- One of two equal jaws that cross like scissors and grip a plastic sprue 3 to 7 mm thick.
- Datum: the 3 mm pivot pin, on the gripper's centre line.
- Both jaws work in one slot 5.2 mm wide. The body ends 4 mm below the pivot.
- A 3 mm drive pin moves along the centre line, from 7 mm above the pivot (open) to 15 mm (shut), and works both jaws.
- The sprue lies square to the jaws' plane, 40 to 50 mm below the pivot. The open jaws must pass it with at least 20 mm between the tips.
- Force: 95 N on the drive pin at 6 bar, up to about 80 N at the pads when nearly shut.
- The shut jaws then pull the sprue out of the mould along its length, square to their own plane. The cylinder that does this gives up to 247 N at 6 bar.
- The sprue is warm and may be smooth; the jaws close millions of times.
- 300 a year.

Equal jaws can share one pivot and one slot if each is halved in thickness where they cross. The finger is 5 mm thick. From 10 mm below the pivot upward only 2.45 mm remains, and the second jaw, turned round, fills the other half.

A slanted slot in the tail turns the pin's 8 mm of travel into 14 degrees. At 50 mm below the pivot that opens the pair by 24 mm.

The pads are the last 13 mm. Each has a 3.4 mm vee for thick sprues between two of 1.2 mm for thin ones. Two furrows cut across the vees leave three rows of teeth; their bite is still to be tried. Above the pads the inner side is set back 2.5 mm, so the jaws touch only there.

At the start of the thin part 80 N gives about 90 MPa. 42CrMo4, milled and hardened to 50 HRC, carries that and resists wear at the pins.

The pull on the sprue bends the thin part flatwise as well. With 247 N shared by two jaws, 124 N at the middle vee adds 124 N × 33.5 mm / 8.45 mm³, or about 490 MPa, which makes 580 MPa in all. The steel yields at about 1400 MPa, so a stuck sprue does not bend the jaws, but millions of such pulls would crack them at the step to the thin part if its inner corner were sharp. It has a radius of 2 mm; the other jaw stays clear of it. The radius alone would not do: with the jaw's back 8 mm from the centre line instead of 11, the sum would be about 980 MPa, too much for millions of pulls. The open jaws are still widest at their tips. Even so, the jaws' life at the pull of a real sprue is still to be tried.

The part in CadQuery (millimetres):

```python
"""Jaw. Shut, about its pivot: a finger below, and a half-lapped tail with the slanted slot above."""

from math import atan2, cos, degrees, hypot, radians, sin, tan
import cadquery as cq

PIN_D = 3
PIN_OPEN = 7
PIN_SHUT = 15
JAW_L, JAW_T, JAW_OPEN, JAW_HUB, JAW_TAIL, JAW_LAP, JAW_PAD = 50, 5, 14, 5, 4.2, 9, 13
JAW_BACK, JAW_TIP, JAW_RELIEF = 11, 4, 2.5
JAW_VEES = [(-48, 1.2), (-43.5, 3.4), (-39, 1.2)]  # place and mouth; the small ones take sprues of 2.5 to 4, the large one 4 to 8
JAW_FURROWS, FURROW_W, FURROW_ANGLE = (-1.2, 1.2), 2.2, 60  # they leave three rows of teeth across the sprue
JAW_EYE = PIN_D + 0.1
JAW_STEP = JAW_LAP + 3
JAW_STEP_R = 2  # the pull on the sprue would crack a sharp inner corner
SLOT_OPEN = (PIN_OPEN * sin(radians(JAW_OPEN)), PIN_OPEN * cos(radians(JAW_OPEN)))


SLOT_W = JAW_EYE
SLOT_ANGLE = degrees(atan2(PIN_SHUT - SLOT_OPEN[1], -SLOT_OPEN[0]))
SLOT_MIDDLE = (SLOT_OPEN[0] / 2, (SLOT_OPEN[1] + PIN_SHUT) / 2)
SLOT_L = hypot(SLOT_OPEN[0], PIN_SHUT - SLOT_OPEN[1]) + 0.8
FURROW_DEEP = FURROW_W / 2 / tan(radians(FURROW_ANGLE / 2))

jaw = (
    cq.Workplane("XY", origin=(0, 0, -JAW_T / 2))
    .polyline([
        (-JAW_TAIL, PIN_SHUT),
        (-JAW_HUB, -2),
        (JAW_RELIEF, -JAW_LAP - 1),
        (JAW_RELIEF, JAW_PAD + 4 - JAW_L),
        (0, JAW_PAD - JAW_L),
        (0, -JAW_L),
        (JAW_TIP, -JAW_L),
        (JAW_BACK, -JAW_LAP - 5),
        (JAW_BACK - 2, PIN_OPEN),
        (JAW_TAIL, PIN_SHUT),
    ])
    .threePointArc((0, PIN_SHUT + JAW_TAIL), (-JAW_TAIL, PIN_SHUT))
    .close()
    .extrude(JAW_T)
    .edges("|Z")
    .filter(lambda e: abs(e.Center().x - JAW_RELIEF) < 0.01 or abs(e.Center().x + JAW_HUB) < 0.01)
    .fillet(4)
    .pushPoints([SLOT_MIDDLE])
    .slot2D(SLOT_L + SLOT_W, SLOT_W, SLOT_ANGLE)
    .cutBlind(JAW_T)
    .pushPoints([(0, 0)])
    .circle(JAW_EYE / 2)
    .cutBlind(JAW_T)
)
for y, mouth in JAW_VEES:
    jaw = jaw.pushPoints([(0, y)]).polygon(4, mouth).cutBlind(JAW_T)

for z in JAW_FURROWS:
    furrow = (
        cq.Workplane("XZ", origin=(0, -JAW_L, z))
        .polyline([(0, -FURROW_W / 2), (FURROW_DEEP, 0), (0, FURROW_W / 2)])
        .close()
        .extrude(-(JAW_PAD + 5))
    )
    jaw = jaw.cut(furrow)

lap = (
    cq.Workplane("YZ")
    .polyline([(-JAW_STEP, -0.05), (JAW_L, -0.05), (JAW_L, JAW_T), (-JAW_STEP, JAW_T)])
    .close()
    .extrude(JAW_L, both=True)
    .edges("|X")
    .edges("<Y and <Z")
    .fillet(JAW_STEP_R)
)

result = jaw.cut(lap)
```
